In a vacuum feedthrough, this shaft carries a platform load of 50 N up and down by 165 mm. Heights run from the top of the steel foot that it stands in for good, by a 12 mm bore that runs right through its 17 mm and is open to the air below, with a joint that must keep that air out and trap no gas. At home it passes a plastic steady of 21 mm bore between 237 and 242 and must run clear of it; a removable head sits on top with its underside at 250, a pilot of 20.05 mm, 2.5 deep, a cross slot 10 wide with its floor at 255, which must fix the head's angle, and an M5 vented screw reaching 8.2 mm below that floor. It sees 1e-6 mbar at up to 100 °C, and 200 a year are made.

It is welded to the foot and lives in vacuum, so it is 316L, which welds without losing its corrosion resistance and cleans well.

The running part is 20 mm across: it fits the head's pilot and leaves 0.5 mm a side in the steady. The lower end has a spigot of 11.97 mm, 12 long, that locates it in the foot while the weld is made at the shoulder, on the vacuum side.

The top 3 mm is milled to a tang 9.95 mm wide. In the 10 mm slot it can turn by only 0.17 degree either way, so the head goes back at the same angle after service. The M5 thread is 11 deep, more than the screw reaches, and is pumped out through the vented screw.

Both ends are turned first. Running face and spigot are then ground together, so that they share one axis. That alone doesn't make the shaft stand straight: the weld can pull it over, and a lean of 0.12 degree takes up the whole 0.5 mm at the steady. So the foot's underside and the pilot that centres it are cut true to the shaft after welding.

CAD program (build123d, mm):

```python
"""Lift shaft."""

from build123d import *

UP = (0, 0, 1)
SIDES = (-1, 1)
HIGH = (Align.CENTER, Align.CENTER, Align.MAX)
PITCH = {2: 0.4, 3: 0.5, 4: 0.7, 5: 0.8, 6: 1.0}
LEAD_IN = 0.4
COVER_H = 340
COVER_Z = 30
COVER_TOP = COVER_Z + COVER_H
PLATE_T, BASE_Z = 16, 62
BASE_TOP = BASE_Z + PLATE_T
OVERRUN = 2
SQUASH = 2.5  # room for the bumpers to give, beyond the overrun
BUMPER_H = 10
CARRIAGE_Z = BASE_TOP + BUMPER_H + OVERRUN
NOSE_H = 15
PORT_Z = COVER_TOP + 0.5
FLOOR_T = 8  # the vacuum chamber's floor, which the head stands up through
HEAD_H = 14
HEAD_TOP = PORT_Z + FLOOR_T + OVERRUN + SQUASH
HEAD_Z = HEAD_TOP - HEAD_H
TANG_W, TANG_H, TANG_SLOT_H, TANG_PLAY = 10, 3, 5, 0.05  # keys the head to the shaft; a jig sets the tang's angle for the weld to the foot
FOOT_H = 14
FOOT_Z = CARRIAGE_Z + NOSE_H
BELLOWS_Z = FOOT_Z + FOOT_H
SHAFT_D, SHAFT_SPIGOT_D, SHAFT_SPIGOT_L, SHAFT_TAP = 20, 12, 12, (5, 11)
SHAFT_L = HEAD_Z + TANG_SLOT_H - BELLOWS_Z


def seats(points, out):
    """Places on a face, with z along its outward direction."""
    return [Plane(origin=point, z_dir=out).location for point in points]


def drill(points, out, d, depth):
    with Locations(*seats(points, out)):
        Cylinder(d / 2, depth, align=HIGH, mode=Mode.SUBTRACT)


def tap(points, out, m, depth):
    """Blind threads, with the core hole three pitches deeper."""
    drill(points, out, m, depth)
    drill(points, out, m - PITCH[m], depth + 3 * PITCH[m])


def block(x, y, z, mode=Mode.ADD):
    with Locations((sum(x) / 2, sum(y) / 2, sum(z) / 2)):
        Box(abs(x[1] - x[0]), abs(y[1] - y[0]), abs(z[1] - z[0]), mode=mode)


def half_section(*points):
    """The section of a turned piece, from (diameter, z) pairs."""
    with BuildSketch(Plane.XZ) as section:
        Polygon(*[(d / 2, z) for d, z in points], align=None)
    return section.sketch


spigot = SHAFT_SPIGOT_D - 0.03
with BuildPart() as shaft:
    revolve(half_section(
        (0, -SHAFT_SPIGOT_L), (spigot - 2 * LEAD_IN, -SHAFT_SPIGOT_L), (spigot, LEAD_IN - SHAFT_SPIGOT_L), (spigot, 0),
        (SHAFT_D, 0), (SHAFT_D, SHAFT_L - LEAD_IN), (SHAFT_D - 2 * LEAD_IN, SHAFT_L), (0, SHAFT_L)), Axis.Z)
    tap([(0, 0, SHAFT_L)], UP, *SHAFT_TAP)  # pumped through its vented screw
    for side in SIDES:
        block((-SHAFT_D, SHAFT_D), (side * (TANG_W - TANG_PLAY) / 2, side * SHAFT_D), (SHAFT_L - TANG_H, SHAFT_L), Mode.SUBTRACT)

result = shaft.part
```
